A small gearmotor needs the outer half of its gearbox housing. It holds the output bearing, closes in the gears and carries the drive on its bracket.

Origin: the output axis at the bracket's face; depths run inward.
- Base: 24.4 mm across, meeting this part at 14 mm depth, with a 22.1 mm spigot 0.7 mm high.
- Two gear pins, 2.02 mm, at (0.55, −6.28) and (−5.06, −3.75), ending at 1 mm depth. This part supports their free ends.
- Gears sweep to 10.7 mm radius, and their stack ends at 3.1 mm depth.
- Bush: 5.03 mm across and 5 mm long, with a 6.5 mm flange on the inside.
- M2 threads in the base at 9 mm radius, at 145° and 325°.
- Bracket: a 7.2 mm centring hole, and M3 screws at (±8.5, 0) that enter 3 mm.
- The wheel tilts the bush with up to 370 N mm.
- Grease stays in, dust stays out.
- 10,000 a year.

The shape is a cup with accurate holes. Zinc die casting gives the cup at this volume, and one machining set-up then cuts the bush seat, pin holes and threads true to each other.

The end wall is 3 mm thick. This gives the M3 screws 3 mm of thread, the pins about 1.4 mm of full support, and the gear stack 0.1 mm of play at this end. A 7 mm boss, 1.8 mm high, centres the bracket and lengthens the bush seat to about 4.4 mm, which helps against the wheel's tilt.

The bore is 22.4 mm at the mouth, which leaves a 1 mm wall and clears the gears. It also clears the spigot by 0.15 mm a side, so the closer 2.05 mm pin holes locate the cover. Cast funnels inside lead the pins and the bush into their holes, since the pins can't be seen as the cover closes.

The two M2 heads sink 1.8 mm into the face, so the bracket lies flat. The walls have 0.8° of draft outside and 1.2° inside.

CAD program (FreeCAD, mm):

```python
"""Gearbox cover."""

import FreeCAD as App
import Part
from FreeCAD import Vector
from math import asin, cos, degrees, radians, sin, tan

CASE_D = 24.4
COVER_L = 14
LEAD_IN = 0.3
FACE_SCREW_PITCH = 17
MODULE = 0.3
MOTOR_TEETH, PINION_TEETH, WHEEL_TEETH = 14, 13, 28
PIN_BORE = 2.05
PIN_R = MODULE * (MOTOR_TEETH + WHEEL_TEETH) / 2
PIN_PITCH = MODULE * (PINION_TEETH + WHEEL_TEETH) / 2
PIN_A_ANGLE = 275
PIN_B_ANGLE = PIN_A_ANGLE - 2 * degrees(asin(PIN_PITCH / 2 / PIN_R))
COVER_BORE, COVER_FRONT, COVER_EDGE_R = 22.4, 3, 0.5
BOSS_D, BOSS_H = 7, 1.8
DRAFT_OUT = 0.8
DRAFT_IN = 1.2
DRAFT_PIN = 2
TIE_R, TIE_ANGLE, M2_CLEAR, TIE_HEAD_D, TIE_HEAD_DEPTH = 9, 145, 2.2, 4.3, 1.8
CAST_LEAD = 0.7  # depth of a cast 45 degree funnel; reaming leaves its mouth as the lead-in
BUSH_D = 5
M3_SCREW = (3, 5, 5.6, 2.4)


def polar(r, angle):
    return (r * cos(radians(angle)), r * sin(radians(angle)))


def lean(height, angle):
    return abs(height) * tan(radians(angle))


def chamfered(before, corner, after, size):
    """The two points that replace a chamfered corner."""
    return [corner + (p - corner).normalize() * size for p in (before, after)]


def rounded(before, corner, after, radius):
    """The start, middle and end of the arc that replaces a filleted corner."""
    u, v = (before - corner).normalize(), (after - corner).normalize()
    half = u.getAngle(v) / 2
    setback = radius / tan(half)
    middle = corner + (u + v).normalize() * (radius / sin(half) - radius)
    return corner + u * setback, middle, corner + v * setback


PIN_A, PIN_B = polar(PIN_R, PIN_A_ANGLE), polar(PIN_R, PIN_B_ANGLE)
TIES = [polar(TIE_R, TIE_ANGLE), polar(TIE_R, TIE_ANGLE + 180)]
FACE_SCREWS = [(s * FACE_SCREW_PITCH / 2, 0) for s in (-1, 1)]


def funnel(hole_d):
    """The radii at the mouth and at the end of a hole's cast lead-in."""
    return hole_d / 2 + LEAD_IN, hole_d / 2 + LEAD_IN - CAST_LEAD


def cover_casting():
    """A die-cast cup; z = 0 is its face."""
    outer, bore, boss = CASE_D / 2, COVER_BORE / 2, BOSS_D / 2
    shoulder = Vector(outer - lean(COVER_L, DRAFT_OUT), 0, 0)
    floor = Vector(bore - lean(COVER_L - COVER_FRONT, DRAFT_IN), 0, -COVER_FRONT)
    mouth = Vector(bore, 0, -COVER_L)
    nose = Vector(boss - lean(BOSS_H, DRAFT_IN), 0, BOSS_H)
    inside, top = Vector(0, 0, -COVER_FRONT), Vector(0, 0, BOSS_H)
    rim, root = Vector(outer, 0, -COVER_L), Vector(boss, 0, 0)

    floor_arc = rounded(inside, floor, mouth, COVER_EDGE_R)
    shoulder_arc = rounded(rim, shoulder, root, COVER_EDGE_R)
    mouth_cut = chamfered(floor, mouth, rim, LEAD_IN)
    nose_cut = chamfered(root, nose, top, LEAD_IN)
    section = Part.Wire([
        Part.makePolygon([inside, floor_arc[0]]),
        Part.Arc(*floor_arc).toShape(),
        Part.makePolygon([floor_arc[2], *mouth_cut, rim, shoulder_arc[0]]),
        Part.Arc(*shoulder_arc).toShape(),
        Part.makePolygon([shoulder_arc[2], root, *nose_cut, top, inside]),
    ])
    cover = Part.Face(section).revolve(Vector(0, 0, 0), Vector(0, 0, 1), 360)

    for x, y in TIES:
        cover = cover.cut(Part.makeCone(
            TIE_HEAD_D / 2, TIE_HEAD_D / 2 + lean(TIE_HEAD_DEPTH, DRAFT_PIN),
            TIE_HEAD_DEPTH, Vector(x, y, -TIE_HEAD_DEPTH)))
    # Lead-ins on the inside, where the bush and the gear pins enter
    for spots, d in (([(0, 0)], BUSH_D), ([PIN_A, PIN_B], PIN_BORE)):
        for x, y in spots:
            cover = cover.cut(Part.makeCone(*funnel(d), CAST_LEAD, Vector(x, y, -COVER_FRONT)))
    return cover


def drill(x, y, d):
    """A cutter right through the cover."""
    return Part.makeCylinder(d / 2, 2 * COVER_L, Vector(x, y, -COVER_L))


cover = cover_casting()
cover = cover.cut(drill(0, 0, BUSH_D))
for x, y in TIES:
    cover = cover.cut(drill(x, y, M2_CLEAR))
for x, y in (PIN_A, PIN_B):
    cover = cover.cut(drill(x, y, PIN_BORE))
# Tapped M3 for the bracket
for x, y in FACE_SCREWS:
    cover = cover.cut(drill(x, y, M3_SCREW[0]))

result = cover
Part.show(result)
```
